We need the bottom of a bench furnace's cabinet. It carries the feet and is the track for a drawer of electrics. Take the middle of the cabinet as datum, x to the right and y to the rear, in mm.

- It fits inside steel walls 347 apart in x and 282 in y. The upright corners have an inside radius of 1.5.
- Four M5 rubber feet sit at x = ±162, y = ±129.5.
- The furnace weighs about 22 kg, and someone may lean on one end with 150 N, 310 from the middle. The two feet at that end then carry 108 + 150 × 472 / 324 = 327 N.
- The drawer runs on two skids at x = ±130 and leaves through the rear wall. Two M4 posts at x = ±116, y = -61 hold its front edge down.
- Earth wires for cabinet and lid end on two M4 studs at x = 148, y = 70 and 112.
- Make 300 a year.

This is a shallow pan with one side missing. Front and sides have flanges 12 mm high, which stiffen the sheet and give the welds to the walls a face to lie on. The rear edge stays flat, since a flange there would stand in the way of the drawer's skids.

Shared evenly, the load is 163 N a foot. A foot's centre is only 11.5 mm from the side wall, so the load reaches the wall over a short piece of sheet. I take 1.5 mm, to be tested with a hand on one end.

All four corners are notched by 3 mm. That clears the 1.5 mm radius inside the cabinet's corners, and at the front it also lets the flanges fold without tearing.

The pan measures 346.5 × 281.5. At the full 347 × 282 between the walls it would have no play, and a fold that comes out slightly wide would jam it at the stiff corners. The welds bridge the 0.25 mm on each side.

The material is DC01, laser cut and folded, because it is welded in and then coated with the cabinet. Feet, posts and earth studs all use pressed-in hardware, so the holes are 6.4, 7.1 and 4 mm. The feet can then be screwed on from below alone.

The model, in build123d:

```python
"""Floor."""

from build123d import *

SIDES = (-1, 1)
FRONT = (0, -1, 0)
ABOVE = (Align.CENTER, Align.CENTER, Align.MIN)
CLINCH = {4: (5.4, 7.9), 5: (6.4, 8.7)}  # shank, body
STANDOFF = {3: 4.2, 4: 7.1}
STUD_HOLE = {3: 3, 4: 4}  # for clinch studs
WIDTH = 350
DEPTH = 285
SHEET = 1.5
FOOT_IN = 13
INSIDE_W, INSIDE_D = WIDTH - 2 * SHEET, DEPTH - 2 * SHEET
PAN_H = 12  # height of the flanges
FLOOR_PLAY = 0.5  # between the walls, each way, for the folds
FLOOR_W, FLOOR_D = INSIDE_W - FLOOR_PLAY, INSIDE_D - FLOOR_PLAY
PLATE_W = 260
PLATE_FRONT = -85
PLATE_Y = 10
POST_IN = 14
FEET = [Pos(sx * (WIDTH / 2 - FOOT_IN), sy * (DEPTH / 2 - FOOT_IN)) for sx in SIDES for sy in SIDES]
BASE_EARTH, BASE_BOND = Pos(148, 70), Pos(148, 112)  # beside the drawer
POSTS = [Pos(s * (PLATE_W / 2 - POST_IN), PLATE_FRONT + POST_IN) for s in SIDES]
FLOOR_POSTS = [Pos(0, PLATE_Y) * post for post in POSTS]


def folded(plane, t, *points):
    """The section of a sheet that is folded one way, from the corners of its outside."""
    outer = [Vector(p) for p in points]
    runs = [(b - a).normalized() for a, b in zip(outer, outer[1:])]
    inward = [runs[0].cross(runs[1]).normalized().cross(run) for run in (runs[0], *runs, runs[-1])]
    inner = [p + (a + b) * (t / (1 + a.dot(b))) for p, a, b in zip(outer, inward, inward[1:])]
    with BuildSketch(plane) as sketch:
        with BuildLine():
            FilletPolyline(*outer, radius=2 * t)
            FilletPolyline(*inner, radius=t)
            Line(outer[0], inner[0])
            Line(outer[-1], inner[-1])
        make_face()
    return sketch.sketch


def block(xs, ys, zs, mode=Mode.ADD):
    with Locations([tuple(sum(span) / 2 for span in (xs, ys, zs))]):
        Box(*(abs(b - a) for a, b in (xs, ys, zs)), mode=mode)


def about(size):
    return -size / 2, size / 2


def holes(places, d, reach=2 * SHEET):
    """Holes along each place's z, as far as reach to both sides."""
    with Locations(*places):
        Cylinder(d / 2, 2 * reach, mode=Mode.SUBTRACT)


def pan(w, d, t, left, right, front, rear, shut=False):
    """A tray on z = 0 with flanges of these heights; the rear one may be 0. shut: front and rear flanges run on over the corners."""
    far = d / 2 - (2 * t if rear else 0)
    with BuildPart() as part:
        extrude(folded(Plane.XZ.offset(-far), t, (-w / 2, left), (-w / 2, 0), (w / 2, 0), (w / 2, right)), far + d / 2 - 2 * t, dir=FRONT)
        extrude(folded(Plane.YZ, t, (-d / 2, front), (-d / 2, 0), (d / 2, 0), *[(d / 2, rear)] * bool(rear)), w / 2 - 2 * t, both=True)
        for s, h in zip(SIDES, (front, rear)):
            if shut and h:
                block(about(w), (s * d / 2, s * (d / 2 - t)), (2 * t, h))
    return part.part


with BuildPart() as part:
    add(pan(FLOOR_W, FLOOR_D, SHEET, PAN_H, PAN_H, PAN_H, 0))
    with Locations(*[(s * FLOOR_W / 2, FLOOR_D / 2) for s in SIDES]):  # clear of the cabinet's corners
        Box(4 * SHEET, 4 * SHEET, PAN_H, align=ABOVE, mode=Mode.SUBTRACT)
    holes(FEET, CLINCH[5][0])
    holes(FLOOR_POSTS, STANDOFF[4])
    holes([BASE_EARTH, BASE_BOND], STUD_HOLE[4])

result = part.part
```
